A pellet extruder hangs upright beside a robot's ram, and one piece has to join the two. Heights count from the lowest ram screws, widths from the centre line. The ram offers six M10 threads at ±89.4 mm, heights 0, 101 and 202, and two 8 mm dowels at ±89.4, height 151; each side's stand in a separate aluminium cheek, bolted to a pad that is welded to the ram. The gearbox has four M12 threads at ±50, heights 31 and 161. Heat-shield brackets have pairs of M6 threads at ±25, heights -242, -569, -599 and -899; a nozzle guard has one pair at ±25, height -974. The extruder's axis is 120 mm in front. Extruder, hopper and payload weigh about 230 kg and pull outwards with 300 N m. A relief disc at height -859 faces this piece and may spray hot melt at it. 30 a year.

All the threads face one plane, so a single flat plate can join them. It is S235, 15.88 mm thick, 200 mm wide and 1,231 mm long.

The gearbox bolts fall between the top and bottom ram screws, so the heavy load goes across a short piece of plate. The long lower part only steadies shields, guard and die. It also stays solid opposite the relief disc, where it stops the melt.

With the plate's own 31 kg, two dowels share about 2.6 kN, or 26 MPa of shear in each. The outward moment over 202 mm pulls about 0.75 kN on each of the two top M10 screws. The width just covers their heads, with 5 mm of steel outside each hole; that edge is the plate's tightest place.

The outline is laser-cut. The screw holes are then drilled in a jig. The dowel holes are not: the spacing of the two cheeks can be some tenths of a millimetre off, and the slip fit forgives only about 0.02 mm. They are drilled and reamed through the plate and on into the cheeks, before the dowels are in, with the plate bolted up plumb. The plate's are then opened to 8.03 mm for a slip fit, and the dowels pressed into the cheeks.

The model, in build123d:

```python
"""Head support.

Its origin is the middle of the lower edge, on the ram's side, 1,006 mm under the lowest ram screws; y points up.
CHEEK_Z, SUPPORT_Z, GEAR_Z, SHIELD_Z and GUARD_Z are heights over the floor.
"""

from build123d import *

HIGH = (Align.CENTER, Align.CENTER, Align.MAX)
SIDES = (-1, 1)


def row(count, pitch, middle=0):
    return [middle + (k - (count - 1) / 2) * pitch for k in range(count)]


T16 = 15.88
ALU = 20  # thickness of the ram's cheeks
CLEAR = {3: 3.4, 4: 4.5, 5: 5.5, 6: 6.6, 8: 9, 10: 11, 12: 13.5, 20: 22}
DOWEL_SLIP = 8.03
RAM = 127
CHEEK_Z = 1950
CHEEK_BOLTS = [(x, z) for x in row(2, 116) for z in row(3, 101)]
HEAD_DOWEL_Z = 50
CHEEK_Y = RAM / 2 + T16 + ALU / 2
SUPPORT_W = 200
SUPPORT_Z = (843, 2074)
GEAR_Z = 1850
GEAR_BOLTS = [(y, z) for y in row(2, 100) for z in (30, 160)]
SHIELD_Z = (935, 1265, 1622)
RIB_EDGE = 15
RIB_Z = [SHIELD_Z[0] + RIB_EDGE, SHIELD_Z[1] - RIB_EDGE, SHIELD_Z[1] + RIB_EDGE, SHIELD_Z[2] - RIB_EDGE]
RIB_SCREW_Y = row(2, 50)
GUARD_Z = 705
GUARD_H = 135
GUARD_SCREWS = [(y, GUARD_H + 35) for y in RIB_SCREW_Y]
SUPPORT_SCREWS = [(j * CHEEK_Y, CHEEK_Z + z) for j in SIDES for _, z in CHEEK_BOLTS[:3]]
SUPPORT_DOWELS = [(j * CHEEK_Y, CHEEK_Z + HEAD_DOWEL_Z) for j in SIDES]


def drill(places, d, depth):
    with Locations(*places):
        Cylinder(d / 2, depth, align=HIGH, mode=Mode.SUBTRACT)


def face(points):
    return [(y, z - SUPPORT_Z[0], T16) for y, z in points]

with BuildPart() as support:
    with BuildSketch():
        RectangleRounded(SUPPORT_W, SUPPORT_Z[1] - SUPPORT_Z[0], 3, align=(Align.CENTER, Align.MIN))
    extrude(amount=T16)
    drill(face(SUPPORT_SCREWS), CLEAR[10], T16)
    drill(face(SUPPORT_DOWELS), DOWEL_SLIP, T16)
    drill(face((y, GEAR_Z + z) for y, z in GEAR_BOLTS), CLEAR[12], T16)
    drill(face([(y, z) for z in RIB_Z for y in RIB_SCREW_Y] + [(y, GUARD_Z + z) for y, z in GUARD_SCREWS]), CLEAR[6], T16)

result = support.part
```
